In each tail panel one rib holds the servo and the inner hinge of the control surface. Datum is the hinge line, on the section's middle. The section is a NACA 0012 of 230 mm chord with 0.8 mm skins glued to the rib, and the hinge lies 50 mm ahead of the trailing edge. A 14 mm tube spar passes 140 mm ahead of the hinge and is glued in.

The servo's body is 36 × 15 mm and 32 deep, and goes through the rib with its output axis 105 mm ahead of the hinge and the body's centre at 96. Two M3 screws, 44 mm apart, hold its ears. It stalls at 2.2 N m on a 28 mm arm, and the pushrod loads the hinge as hard as the servo. The hinge pin runs in a 5 mm bronze bush. Damp air, sun, and 300 pieces a year.

At stall the rod pulls with 2.2 N m / 28 mm = 79 N. The rib closes that loop between servo and hinge, so one flat plate holding both is the stiffest way. Birch plywood of 4 mm is enough: the bush presses on the wood with 79 / (5 × 4) = 4 MPa, and the two servo screws carry about 64 N each, from the pull and its moment together. Its edge also gives the skins a good glue line. Bare birch swells and in time rots in damp air, and beside the control surface the rib's face lies open to the weather. So the plywood is of a grade glued for outdoor use, and its faces, the servo's opening, the screw holes and the edges that the skins leave open, under the servo and beside the control surface, are lacquered before assembly; the edges and holes that take glue stay bare. A coat of about 0.05 mm leaves the servo 0.2 mm of its 0.25 mm of play a side.

The outline is the room inside the skins, less 0.15 mm for glue. The servo's opening is 36.5 × 15.5 mm, which leaves at least 4.6 mm of wood above and below. Its screw holes are 3.4 mm. The spar's hole has 0.1 mm a side for glue, and 13 mm of wood stand between it and the nearest screw.

A laser cuts everything in one pass, so the distance from servo to hinge is right without a jig. The bush's hole is 5.1 mm, for a glued fit.

The part in CadQuery (millimetres):

```python
"""Tail servo rib."""

import math
import cadquery as cq

BOND = 0.15  # glue line under a skin
SLIP = 0.1  # play a side in a bonded or sliding seat
CLEAR = {2: 2.2, 3: 3.4, 4: 4.5, 5: 5.5, 6: 6.6, 10: 10.5}  # clearance holes
THIN_PLY = 4  # birch glued for outdoor use, lacquered where no glue goes
THICKNESS = 0.12
TAIL_SKIN = 0.8
TAIL_CHORD = 230
TAIL_SPAR_X = -40
TAIL_SPAR_D = 14
FLAP_CHORD = 50
HINGE_BUSH = (5, 7)
LINK = 105
SERVO = (36, 15, 32)
SERVO_AXIS = 9
SERVO_HOLES = 44


def foil_height(back, chord):
    """Symmetric NACA four-digit section, with a trailing edge of two skins and their glue: its height at a distance behind the leading edge."""
    u = back / chord
    half = 5 * THICKNESS * (0.2969 * math.sqrt(u) - 0.126 * u - 0.3516 * u ** 2 + 0.2843 * u ** 3 - 0.1036 * u ** 4)
    return chord * half + u * (TAIL_SKIN + BOND)


def foil_curve(chord, depth, share):
    """Points and end tangents of the top of a section, depth under its surface, from the leading edge back over a share of the chord."""
    steps, points = 20, [cq.Vector(-depth, 0)]
    for k in range(1, steps + 1):
        back = share * chord * (k / steps) ** 2
        height = foil_height(back, chord)
        normal = cq.Vector((foil_height(back + 1e-4, chord) - height) / 1e-4, 1).normalized()
        inward = normal if k < steps else cq.Vector(0, 1 / normal.y)
        points.append(cq.Vector(-back, height) - inward * depth)
    ways = [cq.Vector(0, points[1].y - points[0].y), (points[-1] * 3 - points[-2] * 4 + points[-3]) * 0.5]
    return points, ways


def tail_rib(depth=TAIL_SKIN + BOND, share=0.94):
    top, top_ways = foil_curve(TAIL_CHORD, depth, share)
    bottom = [cq.Vector(p.x, -p.y) for p in reversed(top)]
    bottom_ways = [cq.Vector(-w.x, w.y) for w in reversed(top_ways)]
    steps = list(range(len(top)))
    return (
        cq.Workplane("XZ", origin=(TAIL_CHORD - FLAP_CHORD, THIN_PLY / 2, 0))
        .spline(top, tangents=top_ways, parameters=steps, scale=False)
        .lineTo(bottom[0].x, bottom[0].y)
        .spline(bottom, tangents=bottom_ways, parameters=steps, scale=False)
        .wire()
        .moveTo(TAIL_SPAR_X, 0)
        .circle(TAIL_SPAR_D / 2 + SLIP)
        .extrude(THIN_PLY)
    )


servo_x = LINK + SERVO_AXIS - SERVO[0] / 2

result = (
    tail_rib()
    .copyWorkplane(cq.Workplane("XZ", origin=(0, THIN_PLY / 2, 0)))
    .circle(HINGE_BUSH[0] / 2 + SLIP / 2)
    .moveTo(servo_x, 0)
    .rect(SERVO[0] + 0.5, SERVO[1] + 0.5)
    .pushPoints([(servo_x - SERVO_HOLES / 2, 0), (servo_x + SERVO_HOLES / 2, 0)])
    .circle(CLEAR[3] / 2)
    .cutThruAll()
)
```
